Four battery packs of 11.2 kg stand on this floor under a drone, each pressing with up to 200 N in a hard climb, and 100 floors are needed a year for wet outdoor use. From the floor's middle, the packs are centred at x = ±174, y = ±109, measure 138 mm along x and 214 along y, and rest on bonded pads of 120 x 190 mm; each is held by a 25 mm strap, 1.5 mm thick, that passes round pack and floor. The floor hangs under four rails along y, 7.9 mm wide, at x = ±98 and ±250, with M4 threads at y = 0 and ±195, between end plates whose inner faces lie at y = ±220.

Each pack sits between two rails 152 mm apart, so the floor is a short bridge. I use 3 mm phenolic laminate, which insulates and does not rust, routed in one setting.

Under each pack two windows of 90 x 56 mm save mass. Of the pad's 190 mm, 78 mm of floor remain beside them. There 200 N, spread over the pad's 120 mm in the middle of the 152 mm span, gives 4.6 N m, or about 39 MPa, which the laminate carries. The middle, where no pack stands, is open over 166 x 380 mm, and the 29.5 mm strips left at its ends tie the two sides together.

Slots 3.6 mm wide lie close beside each pack, so the straps pull straight down its sides. Twelve 4.5 mm holes take the rails' screws. At 439 mm long the floor drops between the end plates with 0.5 mm to spare at each end.

CAD program (FreeCAD, mm):

```python
"""Bay floor."""

import FreeCAD as App
import Part
from FreeCAD import Vector

BOTH = (1, -1)
CLEAR = {3: 3.4, 4: 4.5, 5: 5.5, 6: 6.6, 8: 9}
BAY_LEN = 440
FLOOR_T = 3
PACK = (138, 214, 204)
PACK_AT = (174, 109)
BELT_W, BELT_T = 25, 1.5
RAIL_SCREW_Y = (-195, 0, 195)
TOP_RAIL_X = 98
OUTER_RAIL_X = 250
FLOOR_W = 520
FLOOR_WINDOW = (166, 380)
FLOOR_RAIL_X = (TOP_RAIL_X, OUTER_RAIL_X)
FLOOR_SCREWS = [Vector(s * x, y, 0) for s in BOTH for x in FLOOR_RAIL_X for y in RAIL_SCREW_Y]


def rounded_plate(width, length, radius, x=0, y=0):
    """Plate of the floor's thickness with rounded corners, centred on x, y."""
    box = Part.makeBox(width, length, FLOOR_T, Vector(x - width / 2, y - length / 2, 0))
    corners = [e for e in box.Edges if e.BoundBox.ZLength > FLOOR_T / 2]
    return box.makeFillet(radius, corners)


def belt_slot(separation, width, x, y):
    """Round-ended slot along y, centred on x, y."""
    r, h = width / 2, separation / 2
    a, b = Vector(x + r, y - h, 0), Vector(x + r, y + h, 0)
    c, d = Vector(x - r, y + h, 0), Vector(x - r, y - h, 0)
    wire = Part.Wire([
        Part.LineSegment(a, b).toShape(),
        Part.Arc(b, Vector(x, y + h + r, 0), c).toShape(),
        Part.LineSegment(c, d).toShape(),
        Part.Arc(d, Vector(x, y - h - r, 0), a).toShape(),
    ])
    return Part.Face(wire).extrude(Vector(0, 0, FLOOR_T))


floor = rounded_plate(FLOOR_W, BAY_LEN - 1, 4)
cuts = [rounded_plate(*FLOOR_WINDOW, 20)]
cuts += [Part.makeCylinder(CLEAR[4] / 2, FLOOR_T, p) for p in FLOOR_SCREWS]
for sx in BOTH:
    for sy in BOTH:
        x, y = sx * PACK_AT[0], sy * PACK_AT[1]
        for s in BOTH:
            cuts.append(belt_slot(BELT_W + 1, 3.6, x + s * (PACK[0] + BELT_T + 1.6) / 2, y))
            cuts.append(rounded_plate(90, 56, 12, x, y + s * 50))

result = floor.cut(cuts)
Part.show(result)
```
